This is the face half of a toy robot's fixed head. Heights are from the floor, and depths are forward from the plane where it meets the rear half. That half has two sleeves on the centre line, at heights 262.5 and 290 mm, with seats for this half at depths of 11 and 5 mm. The neck stands in a square hole of 17.3 mm in the torso's top wall, between heights of about 243.5 and 245 mm, and must neither turn nor pull out when a child lifts the 655 g robot by its head. A lit visor with a pane about 32 by 12 mm shows through the face, centred at 275 mm. A crest has two 2.5 mm pegs at height 285.5 mm, 6 mm either side of centre; a mouth trim has one on the centre line at 255.8 mm. Make 100,000 a year.

A face full of detail at this volume calls for injection moulding, in ABS for its finish and toughness. The wall is 1.5 mm.

- **Draw direction:** the piece leaves its mould straight forward. The visor window, cheek ports and the three 2.6 mm peg holes all open that way, so none needs a slide.
- **Neck:** half of a square neck, 17 mm wide, stops the head from turning. A flange 22 mm wide and 1.6 mm thick lies under the torso's wall and is trapped when the torso closes. It carries the robot's weight when it is lifted.
- **Joint:** two bosses, 5.2 mm across with 2.1 mm pilots, meet the rear half's sleeves and take 2.6 mm tapping screws from behind, so no screw shows on the face.
- **Relief:** brows and nose guard stand 0.8 mm proud. Vents are sunk 0.6 mm along the draw. The skin there leans 50° or more from square to the draw, so they take at most 0.6 × cos 50° = 0.4 mm of the wall's thickness and leave about 1.1 mm.
- **Ear knobs:** these are cored from inside, so that they do not sink. The studs above them are 6 mm across and 5 mm deep, and would sink too if they were solid. Each has a core 3 mm across and 3.5 mm deep from the face that meets the rear half, which hides the hole. This leaves the stud's own wall 1 to 1.5 mm thick.

The part in CadQuery (millimetres):

```python
"""Helmet front."""

import math
import cadquery as cq

WALL = 1.5
DRAFT = 1.2  # degrees, on the shells
HELMET = [(250.5, 13.5, 25, 2.2), (256, 16, 28.3, 2.2), (262, 18.3, 29.3, 2.3), (269, 20, 28.5, 2.5),
          (277, 21, 27, 2.6), (299, 20.8, 26, 2.5)]  # z, half width, depth, roundness
CHEEK = [(13, -22, 252.5), (19, -22, 252.5), (13, -22, 263.5), (18.6, -22, 263.5), (23.8, -15, 253.5), (23.8, -15, 263), (20.5, -15, 266), (20.5, -15, 251),
         (12, -15, 251), (12, 6, 251), (23.8, 2, 253.5), (23.8, 2, 263), (12, 8, 266)]


def both_x(corners):
    return [(s * x, y, z) for x, y, z in corners for s in (1, -1)]


def flipped(corners, side):
    return [(side * x, y, z) for x, y, z in corners]


def hull(points):
    """The convex solid around a few points."""
    points = list({tuple(round(c, 6) for c in p.toTuple()): p for p in points}.values())
    faces, seen = [], set()
    for i, a in enumerate(points):
        for j, b in enumerate(points[:i]):
            for c in points[:j]:
                normal = (b - a).cross(c - a)
                if normal.Length < 1e-6:
                    continue
                normal = normal.normalized()
                heights = [(p - a).dot(normal) for p in points]
                if max(heights) > 1e-6:
                    if min(heights) < -1e-6:
                        continue
                    normal = normal * -1
                flat = frozenset(k for k, h in enumerate(heights) if abs(h) < 1e-6)
                if flat in seen:
                    continue
                seen.add(flat)
                faces.append(outlined([points[k] for k in flat], normal))
    return cq.Solid.makeSolid(cq.Shell.makeShell(faces))


def outlined(points, normal):
    """The convex face around points of one plane."""
    ring = [max(points, key=lambda p: (p - points[0]).Length)]
    while len(ring) <= len(points):
        p = ring[-1]
        ahead = [q for q in points if q is not p and all((q - p).cross(o - p).dot(normal) > -1e-6 for o in points)]
        corner = max(ahead, key=lambda q: (q - p).Length)
        if corner is ring[0]:
            break
        ring.append(corner)
    return cq.Face.makeFromWires(cq.Wire.makePolygon(ring, close=True))


def faceted(corners, r, inset=0):
    """The front half of a faceted body with edges of radius r, drafted from its parting plane; with inset, the room inside it."""
    xs, ys, zs = zip(*corners)
    mid_x, mid_z = (min(xs) + max(xs)) / 2, (min(zs) + max(zs)) / 2
    half_x, half_z = (max(xs) - min(xs)) / 2, (max(zs) - min(zs)) / 2
    apex = max(min(half_x, half_z) - r, 1) / math.tan(math.radians(DRAFT))
    centres = []  # of the corner balls
    for x, y, z in corners:
        u, v = (x - mid_x) * (1 - r / half_x), (z - mid_z) * (1 - r / half_z)
        up = abs(y) * (1 - r / (-min(ys) if y < 0 else max(ys)))
        wider = (apex + r / 10) / (apex - up)
        centres.append(cq.Vector(mid_x + u * wider, r / 10, mid_z + v * wider))
        if y < 0:
            centres.append(cq.Vector(mid_x + u, -up, mid_z + v))
    shells = hull(centres).shell([], r - inset, 1e-7).Shells()
    return cq.Workplane(obj=cq.Solid.makeSolid(max(shells, key=lambda shell: shell.Area())))


def section(z, half, high, n, tilt, slope):
    """Half an outline of a loft, from a little behind the parting plane."""
    steps = 16
    lean = min(slope * high, 0.6 * half)
    turns = [(math.cos(k * math.pi / 400), math.sin(k * math.pi / 400) ** (2 / n) * (0 < k < 400)) for k in range(401)]
    fine = [((half - lean * rise) * math.copysign(abs(turn) ** (2 / n), turn), (high + 1) * rise - 1) for turn, rise in turns]
    run = [0]
    for p, q in zip(fine, fine[1:]):
        run.append(run[-1] + math.dist(p, q))
    flat = [fine[0]]
    for k in range(1, steps):
        d = run[-1] * k / steps
        i = sum(length <= d for length in run) - 1
        t = (d - run[i]) / (run[i + 1] - run[i])
        flat.append(tuple(p + (q - p) * t for p, q in zip(fine[i], fine[i + 1])))
    flat.append(fine[-1])
    points = [cq.Vector(u, -h, z + tilt * h) for u, h in flat]
    ends = [cq.Vector(-lean, -(high + 1) * up, tilt * (high + 1) * up).normalized() * (run[-1] / steps) for up in (1, -1)]
    curve = cq.Edge.makeSpline(points, tangents=ends, parameters=list(range(steps + 1)), scale=False)
    return cq.Wire.assembleEdges([curve, cq.Edge.makeLine(points[-1], points[0])])


def even(rows, count=26):
    """Rows at even steps, on curves that pass through the given ones and never overshoot them."""
    steps = [math.hypot(b[0] - a[0], max(abs(q - p) for p, q in zip(a[1:3], b[1:3]))) for a, b in zip(rows, rows[1:])]
    rates = [[(q - p) / h for p, q in zip(a, b)] for a, b, h in zip(rows, rows[1:], steps)]
    slopes = [rates[0], *([2 * p * q / (p + q) if p * q > 0 else 0 for p, q in zip(a, b)] for a, b in zip(rates, rates[1:])), rates[-1]]
    out = []
    for i in range(count):
        s, k = i * sum(steps) / (count - 1), 0
        while k < len(steps) - 1 and s > steps[k]:
            s, k = s - steps[k], k + 1
        t, h = s / steps[k], steps[k]
        out.append([(1 + 2 * t) * (1 - t) ** 2 * a + t * (1 - t) ** 2 * h * p + t * t * (3 - 2 * t) * b + t * t * (t - 1) * h * q
                    for a, b, p, q in zip(rows[k], rows[k + 1], slopes[k], slopes[k + 1])])
    return out


def rect(u0, u1, v0, v1):
    return [(u0, v0), (u1, v0), (u1, v1), (u0, v1)]


def whole(half):
    """An outline from its half at u >= 0."""
    return half + [(-u, v) for u, v in half[::-1] if u]


def sided(outline, side):
    return [(side * u, v) for u, v in outline]


def grown(outline, by):
    """An outline moved outward."""
    turn = math.copysign(1, sum(a[0] * b[1] - a[1] * b[0] for a, b in zip(outline, outline[1:] + outline[:1])))
    out = []
    for k, p in enumerate(outline):
        before, after = [cq.Vector(b[1] - a[1], a[0] - b[0], 0).normalized() * turn
                         for a, b in ((outline[k - 1], p), (p, outline[(k + 1) % len(outline)]))]
        step = (before + after) * (by / (1 + before.dot(after)))
        out.append((p[0] + step.x, p[1] + step.y))
    return out


def prism(outline, h0, h1):
    """An outline drawn from h0 to h1 in front of the parting plane."""
    return cq.Workplane("XZ", origin=(0, -h0, 0)).polyline(outline).close().extrude(h1 - h0)


def drafted(outline, h0, h1, draft, r=0):
    """An outline with corners of radius r, drawn from h0 to h1, and growing by its draft as it goes."""
    def wire(h, by):
        line = cq.Wire.makePolygon([cq.Vector(u, -h, v) for u, v in grown(outline, by)], close=True)
        return line.fillet2D(r + by, line.Vertices()) if r else line
    return cq.Workplane(obj=cq.Solid.makeLoft([wire(h0, 0), wire(h1, abs(h1 - h0) * math.tan(math.radians(draft)))], True))


def peg(at, h0, h1, d, draft=0):
    """A round of d at h0 that grows by its draft toward h1."""
    start, way, length = cq.Vector(at[0], -h0, at[1]), cq.Vector(0, h0 - h1, 0), abs(h1 - h0)
    if not draft:
        return cq.Workplane(obj=cq.Solid.makeCylinder(d / 2, length, start, way))
    return cq.Workplane(obj=cq.Solid.makeCone(d / 2, d / 2 + length * math.tan(math.radians(draft)), length, start, way))


def turned(profile, at):
    """A profile of (radius, height) turned about the line through `at` toward the front."""
    return (cq.Workplane("XY", origin=(at[0], 0, at[1]))
            .polyline([(r, -h) for r, h in profile]).close()
            .revolve(360, (0, 0, 0), (0, 1, 0)))


def stroke(a, b, wide):
    """The outline of a band along a line."""
    scale = wide / 2 / math.dist(a, b)
    x, y = (b[1] - a[1]) * scale, (a[0] - b[0]) * scale
    return [(a[0] + x, a[1] + y), (b[0] + x, b[1] + y), (b[0] - x, b[1] - y), (a[0] - x, a[1] - y)]


def height(skin, at):
    """How far forward a skin stands at a point of the sketch."""
    line = cq.Edge.makeLine(cq.Vector(at[0], 0, at[1]), cq.Vector(at[0], -200, at[1]))
    return max(-v.Y for v in line.intersect(skin.val()).Vertices())


def raised(skin, high, shapes):
    """Panels that stand `high` above a skin."""
    panels = cq.Workplane()
    for shape in shapes:
        panels.add(shape.intersect(skin.translate((0, -high, 0))))
    return panels


def sunk(skin, deep, shapes):
    """Cutters for recesses and panel lines `deep` in a skin."""
    cutters = cq.Workplane()
    for shape in shapes:
        cutters.add(shape.cut(skin.translate((0, deep, 0))))
    return cutters


PILOT = 2.1
BOSS_D = 5.2


def polar(r, degrees, about=(0, 0)):
    return about[0] + r * math.cos(math.radians(degrees)), about[1] + r * math.sin(math.radians(degrees))


EAR = [(15.5, -12, 266.5), (27, -12, 266.5), (15.5, -12, 278.5), (27, -12, 278.5), (15.5, 15, 266.5), (27, 15, 266.5), (15.5, 15, 278.5), (27, 15, 278.5)]
CHEEK_RIDGE = [(-17.9, 262.5), (-16.7, 260.1), (-14.8, 258), (-12, 255.8), (-7, 254), (1, 253.6), (1, 263)]  # blunts the ridge between the rooms of helmet and cheek
EAR_KNOB, EAR_STUD = (21.4, 272.4), (22.2, 282)
FIN = [(16.5, -15, 280), (21.8, -13, 280), (17.5, -9, 292.5), (20, -9, 292.5), (17.5, 5, 293), (20, 5, 293), (16.5, 12, 280), (21.8, 10, 280)]
COLLAR = [(12.5, -12, 245.8), (12.5, 12, 245.8), (12.5, -12, 257), (12.5, 12, 257)]
NECK_HALF, NECK_FLANGE_Z = 8.5, (241.5, 243.3)
VISOR = whole([(15.8, 268.5), (16.2, 277.5), (11.6, 281.4)])
GEM = whole([(0, 291), (6.8, 296.3), (6.8, 305)])
CREST_PEGS, MOUTH_PEG = [(-6, 285.5), (6, 285.5)], (0, 255.8)
HEAD_SCREWS = [(0, 262.5, 11), (0, 290, 5)]


def helmet(inset=0):
    """The front half of the smooth helmet, closed by a dome; with inset, the room inside it."""
    rows = [(z, half - inset, high - inset, n) for z, half, high, n in HELMET]
    rows[0] = (rows[0][0] + inset, *rows[0][1:])
    z, half, high, n = rows.pop()
    rows += [(z - inset - (17 - inset) * (1 - math.sqrt(1 - f * f)), half * f, high * f, n)
             for f in (1, 0.99, 0.97, 0.93, 0.87, 0.8, 0.7, 0.6, 0.5, 0.4, 0.3, 0.2, 0.12)]
    rows, slope = even(rows), math.tan(math.radians(DRAFT))
    first, last = rows[0][0], rows[-1][0]
    wires = [section(*row, slope * (1 - 2 * (row[0] - first) / (last - first)), slope) for row in rows]
    return cq.Workplane(obj=cq.Solid.makeLoft(wires))


def head_form(inset=0):
    parts = cq.Workplane()
    for corners, r in ((CHEEK, 2.4), (EAR, 5)):
        for s in (1, -1):
            parts.add(faceted(flipped(corners, s), r, inset))
    parts.add(faceted(both_x(COLLAR), 2.6, inset))
    parts.add(drafted(rect(inset - NECK_HALF, NECK_HALF - inset, NECK_FLANGE_Z[0] + 0.5 - 4 * inset, 250), NECK_HALF - inset, -1, 1))
    return helmet(inset).union(parts)


def head_trim():
    """The ridge, fins, studs and the neck's flange."""
    trim = cq.Workplane().add(drafted(GEM, 40, -1, 0.6).intersect(helmet(-1.5)))
    for s in (1, -1):
        trim.add(faceted(flipped(FIN, s), 1.1))
        trim.add(turned([(0, -1), (3, -1), (2.85, 2.8), (2.3, 4.3), (1.2, 5), (0, 5)], (s * EAR_STUD[0], EAR_STUD[1])))
    return trim.add(drafted(rect(-11, 11, NECK_FLANGE_Z[0] + 0.1, NECK_FLANGE_Z[1] - 0.1), 11, -1, 0.6))


skin = helmet()
half = head_form().union(head_trim())
half = half.union(raised(skin, 0.8, [
    prism(whole([(5, 260), (8.2, 267.6)]), 5, 40),  # nose guard
    *(prism(sided([(10.9, 282.8), (16.3, 279.6), (16.3, 286.5), (11.8, 288.3)], s), 5, 40) for s in (1, -1))]))  # brows
half = half.union(raised(skin, 1.7, [prism(whole([(3.1, 259.4), (2.3, 262.6)]), 5, 40)]))  # nose
half = half.union(raised(helmet(-1.5), 0.7, [prism(whole([(0, 293.2), (3, 296), (3, 297.6)]), 8, 40)]))  # stud on the ridge

knobs, details = cq.Workplane(), cq.Workplane()
for s in (1, -1):
    knob = (s * EAR_KNOB[0], EAR_KNOB[1])
    knobs.add(turned([(0, 6), (3.7, 6), (3.4, 15), (3.1, 15.3), (3, 19.5), (2.3, 20.2), (1.9, 20.2), (1.7, 19.6), (1.2, 20.4), (0, 20.5)], knob))
    details.add(prism(stroke(polar(1.3, 45, knob), polar(1.3, 225, knob), 0.5), 20, 21))  # the knobs' slots
details.add(sunk(skin, 0.6, [prism(sided([(12.2, 289.2), (15, 288), (14.2, 291), (12.2, 293.2)], s), 6, 40) for s in (1, -1)]))  # vents
details.add(sunk(skin, 0.4, [prism(sided(stroke((9.6, 261), (12.2, 267.6), 0.6), s), 15, 40) for s in (1, -1)]))  # lines on the mask
half = half.union(knobs).cut(details)

# the room inside, less the bosses that stand in it
ear_cores, bosses = cq.Workplane(), cq.Workplane()
for s in (1, -1):
    ear_cores.add(peg((s * EAR_KNOB[0], EAR_KNOB[1]), 17.5, 5, 3, 1))
for u, v, h in HEAD_SCREWS:
    bosses.add(peg((u, v), h, 45, BOSS_D, 0.6).cut(peg((u, v), h - 0.1, h + 19, PILOT, -0.55)))
room = head_form(WALL).union(ear_cores).cut(bosses)
behind = cq.Workplane("XY").box(800, 200, 800, centered=(True, False, True))  # all that lies behind the parting plane
half = half.cut(cq.Workplane().add(room).add(behind))

half = half.cut(drafted(VISOR, 9, 40, -0.6, 1))

openings = cq.Workplane()
for s in (1, -1):
    openings.add(cq.Workplane("XZ", origin=(s * 17, -20, 258.2)).rect(3.6, 6.4).extrude(10).edges("|Y").fillet(1.7))  # cheek ports
    openings.add(peg((s * EAR_STUD[0], EAR_STUD[1]), 3.5, -1, 3, 1))  # the studs' cores, from the parting face
    for x, z in ((13.4, 283.3), (15.2, 282.4), (14.4, 285)):  # dimples
        h = height(skin, (s * x, z))
        openings.add(peg((s * x, z), h, h + 4, 1))
    openings.add(cq.Workplane("YZ", origin=(s * 10.5, 0, 0)).polyline(CHEEK_RIDGE).close().extrude(s * 4.1))
for at in (*CREST_PEGS, MOUTH_PEG):
    openings.add(peg(at, 15, 40, 2.6))

result = half.cut(openings)
```
